Eight spring contacts in a network socket need one insulating piece that holds their 0.46 mm square tails in position and keeps the plug's lift, up to 2.2 N each, off their solder joints. Measured from the socket's face and from the axis through the middle of that face, the tails run straight rearward at 1.02 mm pitch, alternately 4.15 and 3.0 mm above the axis, into a board whose front is at 11.2 mm; the space starts at a wall at 9.55 mm, is 9.4 mm wide, and ends under a solid roof 7.0 mm above the axis. The tails are soldered from the board's far side with this piece already in place, the plastic must be V-0, and the yearly need is 1,000,000.

Soldering follows with the plastic already on the tails, so I choose PBT-GF30 V0, which stands that heat better than PC. It is moulded round the springs, which fixes all eight tails at once without a threading operation.

The block is 9.2 mm wide and 1.6 mm deep, and grips each tail over nearly all that depth. Its top is 6.98 mm above the axis, only 0.02 mm under the roof. The springs' joint lift of 8 x 2.2 = 17.6 N therefore goes into the roof. Its underside is at 2.2 mm, which leaves 0.57 mm of plastic below the lower tails.

Two feet at the sides, 0.4 mm wide, stand the rest 0.15 mm off the board and vent the solder joints. The draft runs up and down from the upper tail row, for a mould parting that steps from tail to tail.

The model, in FreeCAD:

```python
"""Contact carrier. Moulded round the springs' tails. It bears on the housing's roof, so that the solder joints carry no contact force."""

import math

import FreeCAD as App
import Part
from FreeCAD import Vector

DRAFT = 0.5
WALL = 1.05
PLAY = 0.1
JACK_DEPTH = 8.5
PITCH = 1.02
CONTACT_X = [(i - 3.5) * PITCH for i in range(8)]
COMB_BACK = JACK_DEPTH + WALL
SPRING_ROOM_W = 8.4
TAIL_ROOM_W = 9.4
BOARD_Y = 11.2
SPRING_T = 0.46
SPRING_W = 0.46
ODD_SPRING, EVEN_SPRING = (1.8, 6.4, 6.6, 4.15, 3.0), (2.8, 5.9, 4.9, 3.0, 1.3)
SPRINGS_AT = list(zip(CONTACT_X, [ODD_SPRING, EVEN_SPRING] * 4))
SPRING_HOLES = [(x, form[3]) for x, form in SPRINGS_AT]
CARRIER_W, CARRIER_Y, CARRIER_Z, VENT = TAIL_ROOM_W - 2 * PLAY, COMB_BACK + PLAY / 2, (2.2, 6.98), 0.15


def outline(inset, z):
    """The carrier's outline at height z, drawn in by inset on every side."""
    x, foot_x = CARRIER_W / 2 - inset, SPRING_ROOM_W / 2 + inset
    front, back = CARRIER_Y + inset, BOARD_Y - inset
    vent = BOARD_Y - VENT - inset
    # two feet stand it off the board, and vent the solder joints
    return [
        Vector(-x, front, z), Vector(x, front, z), Vector(x, back, z), Vector(foot_x, back, z),
        Vector(foot_x, vent, z), Vector(-foot_x, vent, z), Vector(-foot_x, back, z), Vector(-x, back, z),
    ]


def drafted_upper(base, height):
    """The half above the parting line, with the vent's two inner corners rounded as cones."""
    up = Vector(0, 0, 1)
    inset = height * math.tan(math.radians(DRAFT))
    # each corner of the top as the points where its round starts and ends
    rim = [(p, p) for p in outline(inset, base[0].z + height)]
    rim[4] = (base[4] + Vector(inset, 0, height), base[4] + Vector(0, -inset, height))
    rim[5] = (base[5] + Vector(0, -inset, height), base[5] + Vector(-inset, 0, height))
    round_from = {4: 270, 5: 180}

    faces = [Part.Face(Part.makePolygon(base + [base[0]]))]
    top_edges = []
    for i in range(len(base)):
        j = (i + 1) % len(base)
        start, end = rim[i][1], rim[j][0]
        faces.append(Part.Face(Part.makePolygon([base[i], base[j], end, start, base[i]])))
        top_edges.append(Part.makeLine(start, end))
        if j in round_from:
            angle = round_from[j]
            faces.append(Part.makeLine(base[j], rim[j][1]).revolve(base[j], up, 90))
            top_edges.append(Part.makeCircle(inset, base[j] + up * height, up, angle, angle + 90))
    faces.append(Part.Face(Part.Wire(top_edges)))
    return Part.Solid(Part.Shell(faces))


parting = ODD_SPRING[3]
bottom, top = CARRIER_Z

parting_outline = outline(0, parting)
bottom_outline = outline((parting - bottom) * math.tan(math.radians(DRAFT)), bottom)

upper = drafted_upper(parting_outline, top - parting)
lower = Part.makeLoft(
    [Part.makePolygon(points + [points[0]]) for points in (parting_outline, bottom_outline)],
    True,
)

depth = BOARD_Y - CARRIER_Y
spring_holes = [
    Part.makeBox(
        SPRING_W, 2 * depth, SPRING_T,
        Vector(x - SPRING_W / 2, CARRIER_Y - depth / 2, z - SPRING_T / 2),
    )
    for x, z in SPRING_HOLES
]

result = upper.fuse(lower).cut(Part.makeCompound(spring_holes))
Part.show(result)
```
